This upper half closes a toy robot's head and gives it a face, with two eye labels of 12.4 x 4.4 mm, 0.15 mm thick, centred 12.4 mm either side of the middle. Taking the joint with the lower half as zero height and the neck's axis as centre, the shared outline is 50.2 mm wide from 25.3 mm before the axis to 1.9 behind, then narrows to 32 mm at 15.4 behind; the lower half, in ABS, sends up a lip 1.5 mm high, 1.85 mm inside that outline and absent along the front, and a screw head on the axis rises to 6 mm. A child may lift the whole toy by it or pull with 67 N, and 100,000 are needed a year.

With ABS below, ABS here lets the two be cemented, and no screw shows in the face. The lip gives about 106 x 1.5 = 159 mm² of joint, so 67 N is 0.4 MPa in shear.

It is a plain cup, moulded and drawn upward, 10.3 mm high with 4 degrees of draft on the sides. The roof is 1.7 mm thick, which leaves 2.6 mm over the screw head.

The front leans back in two slopes, a steep one for the eyes and a flatter one to the crown. Each eye is sunk 0.4 mm, so its label lies 0.25 mm below the surface and a fingernail does not catch its edge at the sides or the foot. The recess is open at the top, where a nail drawn down over the brow can still catch the label's 0.15 mm edge, so there the adhesive alone must hold it. A shallow panel runs on over each eye; at its deepest it leaves about 1 mm of wall. Outer edges are rounded to 0.8 mm.

CAD program (CadQuery, mm):

```python
"""Head top. The joint with the lower half lies at z = 155.3, and the neck's axis at x = 0, y = -6.4; y runs to the back."""

from math import hypot
import cadquery as cq

HEAD_X, HEAD_FRONT_Y, HEAD_SIDE_Y, HEAD_WALL = 25.1, -31.7, -4.5, 1.7
HEAD_BACK_X, HEAD_BACK_Y = 16, 9
HEAD_SPLIT_Z = 155.3
HEAD_TOP_Z = 165.6
CROWN_DRAFT = 4
BROW_Y, BROW_Z, CROWN_Y = -29.8, 159.9, -18
EYE_X = 12.4
EYE_SINK = 0.4
EYE_PANEL_W = 12.8
EYE_PANEL_TOP = 1
EYE_PANEL_FOOT = 0.3


def slab(x0, x1, z0, z1, y0, y1):
    """A block that has these sizes."""
    return cq.Workplane("XY", origin=(x0, y0, z0)).box(x1 - x0, y1 - y0, z1 - z0, centered=False)


def across(points, x0=-60, x1=60):
    """A side profile of (y, z) points, drawn from x0 to x1."""
    return cq.Workplane("YZ").workplane(offset=x0).polyline(points).close().extrude(x1 - x0)


def over_slope(y0, z0, y1, z1, inset, x0=-60, x1=60):
    """All that lies over the slope through two (y, z) points, lowered square to itself by inset."""
    rate = (z1 - z0) / (y1 - y0)
    drop = inset * hypot(1, rate)
    near, far = min(y0, y1) - 4, max(y0, y1) + 4
    top = max(z0, z1) + 8 + 4 * abs(rate)
    return across([(near, z0 + (near - y0) * rate - drop), (far, z0 + (far - y0) * rate - drop), (far, top), (near, top)], x0, x1)


def head_form(inset, height, draft):
    """The head's plan, drawn in by inset, from its split upward."""
    half = [(HEAD_X, HEAD_FRONT_Y), (HEAD_X, HEAD_SIDE_Y), (HEAD_BACK_X, HEAD_BACK_Y)]
    plan = (
        cq.Workplane("XY", origin=(0, 0, HEAD_SPLIT_Z))
        .polyline(half + [(-x, y) for x, y in reversed(half)])
        .close()
    )
    if inset:
        plan = plan.offset2D(-inset, "intersection")
    return plan.extrude(height, taper=draft)


def crown_form(inset):
    return (
        head_form(inset, HEAD_TOP_Z - HEAD_SPLIT_Z - inset, CROWN_DRAFT)
        .cut(over_slope(HEAD_FRONT_Y, HEAD_SPLIT_Z, BROW_Y, BROW_Z, inset * 0.9))
        .cut(over_slope(BROW_Y, BROW_Z, CROWN_Y, HEAD_TOP_Z, inset * 1.1))
    )


def off_split(edge):
    return abs(edge.Center().z - HEAD_SPLIT_Z) > 0.01


def head_top_skin():
    skin = crown_form(0).edges().filter(off_split).fillet(0.8)
    for side in (-1, 1):  # each eye is sunk in the brow, and a sunken panel runs on over it
        x0, x1 = side * EYE_X - EYE_PANEL_W / 2, side * EYE_X + EYE_PANEL_W / 2
        eye = over_slope(HEAD_FRONT_Y, HEAD_SPLIT_Z, BROW_Y, BROW_Z, EYE_SINK, x0, x1)
        panel = over_slope(BROW_Y, BROW_Z - EYE_PANEL_FOOT, CROWN_Y, HEAD_TOP_Z - EYE_PANEL_TOP, 0, x0, x1).intersect(
            slab(x0 - 1, x1 + 1, HEAD_SPLIT_Z, HEAD_TOP_Z + 2, HEAD_FRONT_Y - 1, CROWN_Y)
        )
        skin = skin.cut(eye).cut(panel)
    return skin


def make_head_top():
    return head_top_skin().cut(crown_form(HEAD_WALL))


result = make_head_top()
```
